- Closes a hinged spatter guard on a welding clamp, whichever way up the clamp is mounted. The guard's weight can pull it open with 45 N mm.
- Datum: the hinge axis, with x back toward the body and y up.
- Body side: a square inner corner 54.5 mm back and 1 mm below the hinge, in a notch 28.4 mm wide and open above.
- Guard side: a 4 mm pin at x = -3.5, y = 5.6 mm when shut. It turns with the guard, over the hinge and toward the body.
- The guard works to 62 degrees, to 86 with long tooling, and stops at 100. It must be driven shut from all of these.
- Hot spatter close by.
- 1,500 a year.

The pin comes about 10 mm nearer to the corner as the guard opens fully, so a bowed leaf between the two can push it shut. Corner, hinge and pin fall in line only at 123 degrees, 23 beyond the stop, so the thrust always closes the guard. When shut, it acts 5.2 mm from the hinge.

The leaf is 0.4 mm spring strip, 27.5 mm wide for the 28.4 mm notch. As fitted, it rises from the corner at 45 degrees for 25 mm, turns 90 degrees at 18 mm radius and runs 18 mm down to the pin. The high bow spreads the bending over a long strip. The end curls 270 degrees into a 4.2 mm eye, and the other end just sits in the corner.

A leaf formed to this fitted shape would not push on the shut guard at all, and the guard's weight could pull it open. So it is formed to the free shape that the model shows: the same strip, with its bend opened to 74 degrees at 21.9 mm radius. Free, it measures 62.8 mm from its end to the pin's centre, and fitting presses that to 58.2. It then pushes with about 12.5 N on the shut guard, and 12.5 x 5.2 = 65 N mm outdoes the weight's 45.

It is laser cut from hard strip and formed. I estimate 910 MPa at the stop, close to what the strip bears in repeated use, so it needs a cycle test.

The model, in CadQuery:

```python
"""Guard spring. A bowed leaf that thrusts from a notch in the body against the guard's tail.

Drawn free, as it is formed; fitted, with the guard shut, its bend closes to BOW_TURN. The origin is the middle of the end that sits in the corner, not the hinge;
x runs along the first leg, and y toward the inside of the bow. EAR and BRIDGE place hinge and corner in the clamp's own frame.
"""

from math import cos, radians, sin
import cadquery as cq

EAR_X = -221.5
EAR_Y = 31
BRIDGE_Y = 30
BRIDGE_END = -167
TAIL_PIN_AT = (-3.5, 5.6)
BOW_T, BOW_W, BOW_R, BOW_RISE, BOW_TURN = 0.4, 27.5, 18, 45, 90
BOW_EYE_R = 2.1
BOW_FREE = 16  # the free bend turns this much less than the fitted one, so that the leaf pushes on the shut guard
CURL = 270


def turned_by(point, angle, about=(0, 0)):
    """A point of a frame that stands at `about` and is turned by `angle`."""
    c, s = cos(radians(angle)), sin(radians(angle))
    return about[0] + point[0] * c - point[1] * s, about[1] + point[0] * s + point[1] * c


def eyed_strip(start, heading, pin, bend_r, turn, eye_r):
    """The two straight legs of a strip that runs from start, bends left, and curls to the right round a pin."""
    x, y = turned_by((pin[0] - start[0], pin[1] - start[1]), -heading)
    t = radians(turn)
    second = (y - bend_r * (1 - cos(t)) + eye_r * cos(t)) / sin(t)
    return x - bend_r * sin(t) - second * cos(t) - eye_r * sin(t), bend_r, turn, second, eye_r


def strip_side(path, thickness):
    """Such a strip seen on its edge, starting along x."""
    first, bend_r, turn, second, eye_r = path
    bend_at = (first, bend_r)
    eye_at = turned_by((second, -bend_r - eye_r), turn, bend_at)

    def face_points(d):
        """The points along one face of the strip, d to the left of its middle line."""
        bend = [turned_by((0, d - bend_r), a, bend_at) for a in (0, turn / 2, turn)]
        eye = [turned_by((0, d + eye_r), turn - a, eye_at) for a in (0, CURL / 2, CURL)]
        return [(0, d), *bend, *eye]

    right = face_points(-thickness / 2)
    left = face_points(thickness / 2)
    return (
        cq.Workplane("XY")
        .moveTo(*right[0])
        .lineTo(*right[1])
        .threePointArc(right[2], right[3])
        .lineTo(*right[4])
        .threePointArc(right[5], right[6])
        .lineTo(*left[6])
        .threePointArc(left[5], left[4])
        .lineTo(*left[3])
        .threePointArc(left[2], left[1])
        .lineTo(*left[0])
        .close()
    )


BOW_TIP = turned_by((0, -BOW_T / 2), 180 - BOW_RISE, (BRIDGE_END - BOW_T * sin(radians(BOW_RISE)), BRIDGE_Y))
TAIL_PIN = (EAR_X + TAIL_PIN_AT[0], EAR_Y + TAIL_PIN_AT[1])
BOW_PATH = eyed_strip(BOW_TIP, 180 - BOW_RISE, TAIL_PIN, BOW_R, BOW_TURN, BOW_EYE_R + BOW_T / 2)
# The free shape has the fitted one's legs and eye, and the same length of strip in its bend
FREE_TURN = BOW_TURN - BOW_FREE
FREE_PATH = (BOW_PATH[0], BOW_R * BOW_TURN / FREE_TURN, FREE_TURN, *BOW_PATH[3:])

spring = strip_side(FREE_PATH, BOW_T).extrude(BOW_W).translate((0, 0, -BOW_W / 2))

result = spring
```
